A robot's vertical tool shaft, 16 mm across, carries a steel stop collar near each end. Each collar needs a soft ring on the face that looks toward the nuts, in case the shaft overruns its stroke.

- The collar is 30 across. At the end of the normal stroke its face is 7 mm from the nut, and at least 2 mm must stay free there.
- The nut's end face is at least 32 across, with a 16 mm bore.
- Worst case: shaft and load, 5.3 kg, at 1.3 m/s, with the turning parts of their drive behind them.
- The ring must stay against its collar by itself while the shaft moves and turns, and must come off by hand for service.

Dry rooms, 5 to 40 °C. Two per robot, 600 a year.

Shaft and load carry ½ × 5.3 × 1.3² = 4.5 J. The screw nut that drives them turns once every 16 mm, so at 1.3 m/s it runs at 510 rad/s. Nut, pulleys and motor rotor have about 5 × 10⁻⁵ kg m², reckoned at the nut, and add ½ × 5 × 10⁻⁵ × 510² = 6.5 J. The hit is then about 11 J. Polyurethane takes about 5 J/cm³, so the ring needs at least 2.2 cm³.

With an outside of 30 mm, as wide as the collar, and a thickness of 4.8 mm, it has about 2.5 cm³. That is good for some 12 J, enough for the whole hit. A ring 28 mm across and 4 mm thick would have about 1.7 cm³, good for some 8 J: enough for shaft and load, but about 3 J short of the whole hit. In normal use 2.2 mm stay free before the nut. The turning drive's share is an estimate, so a hit at full speed still has to be tested.

The bore is 15.6 mm on a 16 mm shaft. The ring grips by its own stretch, so it needs neither glue nor a groove, and it can be pushed along by hand.

A plain ring needs no mould. It is cut to length from polyurethane tube, and both ends of the shaft take the same piece.

The model, in OpenSCAD:

```openscad
// Lift buffer.

$fn = 96;

quill_d = 16;
lift_buffer_d = 30;
lift_buffer_t = 4.8;
lift_buffer_bore = quill_d - 0.4;
eps = 0.01;

difference() {
    cylinder(d = lift_buffer_d, h = lift_buffer_t);
    translate([0, 0, -eps])
        cylinder(d = lift_buffer_bore, h = lift_buffer_t + 2 * eps);
}
```
